A depth camera looks out of a robot's chest. This piece closes the cover's window around it and holds it. Datum: robot's middle (x), camera axis (z), torso axis (y, forward).

- Window in the 3 mm ABS cover: corners at x = ±68, z = 42 (radius 14) and x = ±56, z = −20 (radius 28).
- Cover's outside: y = D − S·(x/C)², with D, S, C = 90, 19, 82 at z = −33; 101, 20, 97 at z = −6; 106, 20, 105 at z = 34.
- Camera, 75 g: lugs, 108 mm across and 1.5 mm thick, with their front at y = 88 and 2.4 mm holes at x = ±50; body 90 × 24 mm behind them. Its window, 84 × 12 mm with round ends, reaches forward to y = 102.
- The camera's view must stay clear, and it must be replaceable from behind.
- Wiped daily; white like the cover.
- 60 a year.

One side follows a curved cover and the other holds a square camera, so I print the piece in PA12 powder and paint it white.

It goes in from behind. A flange, 6 mm larger than the window all round, is bonded to the back of the sheet, and a plug fills the opening with 0.4 mm to spare. A push from outside, as in wiping, pulls at the glue. The flange has about 2,100 mm² of it, so 100 N ask 0.05 MPa, or 0.5 MPa if only a tenth of the ring bears them. Two-part acrylic glue on bare, roughened faces holds several MPa, so I keep the paint off the flange.

A rounded nose surrounds the camera's window and ends at y = 103, only 1 mm ahead of it, so hardly any rim enters the view. The slot leaves 0.3 mm round the window. Above the nose, the face sinks into a dish about 10 mm deep.

Behind, a pocket takes the camera's lugs. Two 1.7 mm holes, 8 mm deep, take 2.2 mm screws that form their own thread, so the camera comes out without touching the glue.

The model, in CadQuery:

```python
"""Sensor bezel. Here z counts from the floor, with the camera's axis at 905, and forward is -y."""

import math
import cadquery as cq

QUARTER, PANEL = 12, 5  # points to a quarter of a section, and to half a front panel
DRAFT = 3  # of formed shells, from their parting
PAST = 15  # formed skins run on so far beyond the parting, where they are trimmed
SHEET_WALL = 3
THIN_WALL = 2.5
BOND = 0.2  # glue line

# levels of the chest: z, half its width, its depth before and behind, fullness, and a front panel out to a crease that lies sag behind the front
CHEST = (
    (838, 56, 52, 50, 2.4, 42, 13),
    (856, 84, 76, 72, 2.5, 64, 17),
    (872, 103, 90, 85, 2.6, 82, 19),
    (899, 118, 101, 95, 2.7, 97, 20),
    (939, 126, 106, 102, 2.7, 105, 20),
    (999, 130, 108, 106, 2.7, 110, 20),
    (1042, 136, 108, 110, 2.7, 115, 21),
    (1082, 149, 108, 113, 2.6, 124, 24),
    (1117, 160, 108, 115, 2.6, 131, 26),
    (1153, 164, 108, 116, 2.6, 133, 27),
    (1192, 158, 107, 114, 2.6, 125, 24),
    (1229, 144, 105, 109, 2.6, 111, 20),
    (1264, 127, 100, 101, 2.6, 95, 17),
    (1296, 104, 86, 88, 2.5, 75, 16),
    (1312, 88, 74, 76, 2.4, 62, 15),
    (1330, 58, 50, 54, 2.4, 41, 10),
)
BEZEL = [(68, 947, 14), (56, 885, 28)]  # right-hand corners: x, z, radius
SLOT_Z, SLOT = 905, (84, 12)
PILOT = {2.2: 1.7, 2.9: 2.3, 4.2: 3.3}  # for screws that form their thread in nylon


def front(forward, z=0):
    """A workplane with x across and z up, so far forward; extrudes forward."""
    return cq.Workplane("XZ", origin=(0, -forward, z))


def outline(grow):
    """The bezel's outline, grown all round."""
    (top_x, top_z, top_r), (low_x, low_z, low_r) = BEZEL
    slope = (top_x - low_x) / (top_z - low_z)
    aside = grow * math.hypot(1, slope)
    top_x, top_z = top_x + slope * grow + aside, top_z + grow
    low_x, low_z = low_x - slope * grow + aside, low_z - grow
    return (
        cq.Sketch()
        .polygon([(-low_x, low_z), (low_x, low_z), (top_x, top_z), (-top_x, top_z), (-low_x, low_z)])
        .vertices(">Y")
        .fillet(top_r + grow)
        .reset()
        .vertices("<Y")
        .fillet(low_r + grow)
        .reset()
    )


def prism(grow, start, end):
    """The grown outline, drawn out between two levels."""
    return front(start).placeSketch(outline(grow)).extrude(end - start)


def oblong(width, height, forward):
    """A round-ended section of the nose."""
    r = height / 2
    c = width / 2 - r
    return (
        front(forward, SLOT_Z + 1)
        .moveTo(-c, -r)
        .lineTo(c, -r)
        .tangentArcPoint((r, r))
        .tangentArcPoint((-r, r))
        .lineTo(-c, r)
        .tangentArcPoint((-r, -r))
        .tangentArcPoint((r, -r))
        .close()
        .val()
    )


def levels(rows, step):
    """Rows at even steps, on curves that pass through the given ones and never overshoot them."""
    runs = [math.hypot(b[0] - a[0], max(abs(b[i] - a[i]) for i in (1, 2, 3))) for a, b in zip(rows, rows[1:])]
    rates = [[(v - u) / h for u, v in zip(a, b)] for a, b, h in zip(rows, rows[1:], runs)]
    slopes = [
        rates[0],
        *([2 * p * q / (p + q) if p * q > 0 else 0 for p, q in zip(a, b)] for a, b in zip(rates, rates[1:])),
        rates[-1],
    ]
    starts, out = [sum(runs[:k]) for k in range(len(runs) + 1)], []
    count = min(max(round(starts[-1] / step), 5), 36)
    for i in range(count + 1):
        s = i * starts[-1] / count
        k = min(sum(start <= s for start in starts[1:]), len(runs) - 1)
        t, h = (s - starts[k]) / runs[k], runs[k]
        out.append([
            (1 + 2 * t) * (1 - t) ** 2 * a + t * (1 - t) ** 2 * h * p + t * t * (3 - 2 * t) * b + t * t * (t - 1) * h * q
            for a, b, p, q in zip(rows[k], rows[k + 1], slopes[k], slopes[k + 1])
        ])
    return out


def quarter(half, depth, n, count, lean, end):
    """Points on a quarter of a rounded section, from its side toward its middle."""
    points = []
    for k in range(count + 1):
        angle = math.radians(end * k / count)
        c, s = math.cos(angle), math.sin(angle)
        r = (abs(c) ** n + abs(s) ** n) ** (1 / n)
        points.append(((half - lean * depth * s / r) * c / r, depth * s / r))
    return points


def section(level):
    """Points round the front half of one level, anticlockwise, with draft."""
    z, half, depth, _, n, crease, sag = level
    lean = math.tan(math.radians(DRAFT))
    share = crease / (half - lean * (depth - sag))
    reach = (1 - share ** n) ** (1 / n)
    fore = quarter(half, (depth - sag) / reach, n, QUARTER - PANEL, lean, math.degrees(math.atan2(reach, share)))
    fore += [(crease * k / PANEL, depth - sag * (k / PANEL) ** 2) for k in range(PANEL - 1, -1, -1)]
    arc = [(half + lean * PAST, -PAST), *fore]
    return [cq.Vector(-u, -v, z) for u, v in arc + [(-u, v) for u, v in arc[-2::-1]]]


def wire_through(points):
    """Splines to either side of the front panel and across it, closed by a line behind."""
    middle = len(points) // 2
    breaks = [0, middle - PANEL, middle + PANEL, 2 * middle]
    past = PAST / 12
    knots = [0, *[past + k for k in range(2 * middle - 1)], 2 * past + 2 * middle - 2]
    edges = [
        cq.Edge.makeSpline(points[a:b + 1], parameters=[k - knots[a] for k in knots[a:b + 1]])
        for a, b in zip(breaks, breaks[1:])
    ]
    return cq.Wire.assembleEdges([*edges, cq.Edge.makeLine(points[-1], points[0])])


def body(rows, wall, step=12):
    """All that lies so far inside the smooth front half through the rows. It runs on past its ends."""
    grid = [section(level) for level in levels(rows, step)]
    rings = []
    for i, ring in enumerate(grid):
        below, above = grid[max(i - 1, 0)], grid[min(i + 1, len(grid) - 1)]
        ways = [(q - p).normalized() for p, q in zip(ring, ring[1:])]
        ways = [ways[0], *ways, ways[-1]]
        rings.append([
            p - (ways[j] + ways[j + 1]).cross(above[j] - below[j]).normalized() * wall
            for j, p in enumerate(ring)
        ])
    for end, way in ((0, 1), (-1, -1)):
        level = grid[end][0].z - way * 0.5
        rings[end] = [p + (q - p) * ((level - p.z) / (q.z - p.z)) for p, q in zip(rings[end], rings[end + way])]
    return cq.Solid.makeLoft([wire_through(ring) for ring in rings])


# a plug that fills a window of the chest, with a flange that is bonded behind the shell
plug = (
    prism(6, 60, 200)
    .intersect(cq.Workplane(obj=body(CHEST, SHEET_WALL + BOND)))
    .union(prism(-0.4, 60, 200).intersect(cq.Workplane(obj=body(CHEST, 0.4))))
    .cut(cq.Workplane(obj=body(CHEST, SHEET_WALL + THIN_WALL)))
)

recess = (
    front(95)
    .placeSketch(outline(-11), outline(-2.5).moved(cq.Location(cq.Vector(0, 0, 13))))
    .loft(ruled=True)
)
nose = cq.Solid.makeLoft([oblong(112, 34, 88), oblong(112, 34, 99), oblong(102, 25, 103)], True)
slot = front(80, SLOT_Z).slot2D(SLOT[0] + 0.6, SLOT[1] + 0.6).extrude(40)
room = cq.Workplane("XY", origin=(0, -74, SLOT_Z)).box(112, 28, 26)
pilots = front(88, SLOT_Z).pushPoints([(50, 0), (-50, 0)]).circle(PILOT[2.2] / 2).extrude(8)

bezel = (
    plug
    .union(prism(-1.5, 92, 200).intersect(cq.Workplane(obj=body(CHEST, 4))))
    .cut(recess)
    .union(cq.Workplane(obj=nose))
    .cut(slot)
    .cut(room)
    .cut(pilots)
)

result = cq.Workplane(obj=max(bezel.solids().vals(), key=lambda solid: solid.Volume()))
```
